- Closes the line end of a duct-hung switch case, 500 mm high, and carries its three contact stabs on the side toward the bus duct.
- Datum: the case's back plane, its centre line, and x from the step where the case is recessed by 50 mm. The line end is at x = 220, the cover's inner face 260 mm forward.
- Recessed back: its flange laps the step from 25 to 48.5 mm forward.
- Top and bottom walls: 1.5 mm sheet, outer faces at ±250, with lips reaching in to ±232 outside this part.
- Stab base: collars 58 x 131 mm overall, centred at x = 121; 4.2 mm screws at (-37, -28.5) and (37, 28.5) from there.
- Stab plate: 2 mm steel between the back and the stab base, welded to the back from x = 28 to 216, ±112, with the same opening and the same holes for the stab base and earth spring.
- Earth spring: two M6 screws, x = 107 and 135, 106 up.
- Rear straps: M8 at x = 16, ±218.
- Shield stays: M6 at x = 90 and 156 (216 up, 202 down), x = 123 (198 up, 184 down).
- The end wall carries a channel bracket and two hook brackets; the upper hook brings 700 N.
- Indoors, IP20. 400 a year.

The part has to close three sides and be joined to other pieces on all of them, so it is one 1.5 mm DC01 sheet, laser-cut and folded twice: a 51.5 mm step, a 220 mm back and a 260 mm end wall. At 400 a year that needs no tool of its own. It is powder coated with the welded case, but the inner face must be masked 14 mm across round each of the earth spring's two holes: the nuts there carry the earth path and need bare steel.

It is 494 mm high, not 500. Each edge stops 3 mm short of the wall's outer face, clear of the radius inside the wall's fold, and still lies 15 mm under the lip for welding. The step runs the full 51.5 mm, so the recessed back's flange lies flat on it for 23.5 mm.

The stab opening is 60 x 136 mm. That leaves the collars 1 mm at each side and 2.5 mm at top and bottom. Screw holes are 4.5 mm for the stab base, 6.6 mm for the earth spring and 9 mm for the straps. The stay holes are slots, 6.8 mm wide with 5 mm between centres. Two 5 mm holes sit in the step.

The part in build123d (millimetres):

```python
"""Line pan. x runs from the case's load end, so the step is at x = 850; y runs forward from the back plane, z up from the centre line."""

from build123d import *

LENGTH, DEPTH, HALF = 1070, 260, 250
T, BEND = 1.5, 3  # sheet, bent at a radius of T; the outside radius
RECESS_X, RECESS_Y = (250, 850), 50
LAP = 25
CLEAR = 6.8
STRAP_Z = 218
STRAP_SCREW_X = (146, 866)
STAY_X, STAY_Z, STAY_HOLES = 973, (231, -217), [(-33, 15), (33, 15), (0, 33)]
BOND_Z = 106
BOND_SCREW_X = (-14, 14)
STAB_X = 971
STAB_PITCH = 57
STAB_OPENING, STAB_EARS = (60, 136), [(-37, -STAB_PITCH / 2), (37, STAB_PITCH / 2)]


def folded(plane, points, lo, hi, t=T, r=None):
    """Bent sheet from lo to hi along the plane's normal. The points follow one face; the metal lies to their left."""
    near = [Vector(p) for p in points]
    left = [Vector(a.Y - b.Y, b.X - a.X).normalized() for a, b in zip(near, near[1:])]
    far = [p + (m + n) * t / (1 + m.dot(n)) for p, m, n in zip(near, left[:1] + left, left + left[-1:])]
    with BuildPart() as strip:
        with BuildSketch(plane.offset(lo)) as section:
            Polygon(*near, *far[::-1], align=None)
            for a, b, m, n in zip(near[1:], far[1:], left, left[1:]):
                inside, outside = (b, a) if m.cross(n).Z > 0 else (a, b)
                fillet(section.vertices().sort_by_distance(inside)[0], r or t)
                fillet(section.vertices().sort_by_distance(outside)[0], (r or t) + t)
        extrude(amount=hi - lo, dir=plane.z_dir)
    return strip.part


def holes(d, points, plane=Plane.XY, reach=600):
    """Holes square to the plane, as far as reach to both sides of it."""
    with Locations(plane), Locations(*points):
        Cylinder(d / 2, 2 * reach, mode=Mode.SUBTRACT)


def pan(points):
    return folded(Plane.XY, points, BEND - HALF, HALF - BEND)


def stab_opening():
    with Locations(Plane.XZ), Locations((STAB_X, 0)):
        Box(*STAB_OPENING, 10, mode=Mode.SUBTRACT)
    holes(4.5, [(STAB_X + x, z) for x, z in STAB_EARS], Plane.XZ)
    holes(6.6, [(STAB_X + x, BOND_Z) for x in BOND_SCREW_X], Plane.XZ)


with BuildPart() as piece:
    add(pan([(RECESS_X[1], RECESS_Y + T), (RECESS_X[1], 0), (LENGTH, 0), (LENGTH, DEPTH)]))
    holes(9, [(STRAP_SCREW_X[1], z) for z in (-STRAP_Z, STRAP_Z)], Plane.XZ)
    with BuildSketch(Plane.XZ):
        with Locations(*[(STAY_X + x, z - s * d + 2) for z, s in zip(STAY_Z, (1, -1)) for x, d in STAY_HOLES]):
            SlotCenterToCenter(5, CLEAR, rotation=90)
    extrude(amount=-T, mode=Mode.SUBTRACT)
    holes(5, [(LAP - 6, z) for z in (165, 225)], Plane.YZ.offset(RECESS_X[1]), 5)
    stab_opening()

result = piece.part
```
